Two plier jaws cross and turn on this piece. Datum: the plane z = 0 where their hubs meet.

- Upper hub: z = 0 to 4, bore Ø6, with a seat Ø7.7 and 1.25 mm deep in its outer face.
- Lower hub: z = 0 to -4, bore Ø5, countersunk at 90° to Ø7 at its outer face.
- Both outer faces slide inside a handle, so nothing may stand proud.
- The upper jaw swings 25° under a light return spring and must never bind.
- The jaws carry bypass cutters, which may part by no more than 0.1 mm.
- Cutting puts up to 2,500 N across the joint at z = 0.
- It must not come loose in use; no welding.
- Wet pockets, occasional oil.
- 300,000 a year.

Setting an ordinary rivet would squeeze both hubs together and stop the return spring from opening them. So this one has a shoulder that stands on the lower hub and takes the setting force.

The shoulder is Ø5.9 in the Ø6 bore. It measures 2.8 mm under the head, where the upper hub is 2.75 mm thick. The 0.05 mm left over keeps the jaw free and the cutters close. The head, Ø7.5 × 1.2 mm, ends flush with the hub.

The tail is Ø5 and spreads to Ø7 in the countersink, also flush. At the lap it carries 2,500 / 19.6 = 128 MPa in shear.

I cold head it from 420 stainless. Only the shoulder is induction hardened, for wear, and then ground. The tail stays soft so that it can be upset without cracking.

The part in OpenSCAD (millimetres):

```openscad
// Jaw rivet. Its shoulder stands on the lower jaw, so that the upper jaw stays free.

$fn = 96;

play = 0.1;
hub_t = 4;
rivet_d = 6;
rivet_tail = 5;
rivet_head = 7.5;
rivet_head_h = 1.2;
rivet_upset = 7;

module jaw_rivet() {
    rotate_extrude()
        polygon([
            [0, -hub_t],
            [rivet_upset / 2, -hub_t],
            [rivet_tail / 2, -hub_t + (rivet_upset - rivet_tail) / 2],
            [rivet_tail / 2, 0],
            [(rivet_d - play) / 2, 0],
            [(rivet_d - play) / 2, hub_t - rivet_head_h],
            [rivet_head / 2, hub_t - rivet_head_h],
            [rivet_head / 2, hub_t],
            [0, hub_t],
        ]);
}

jaw_rivet();
```
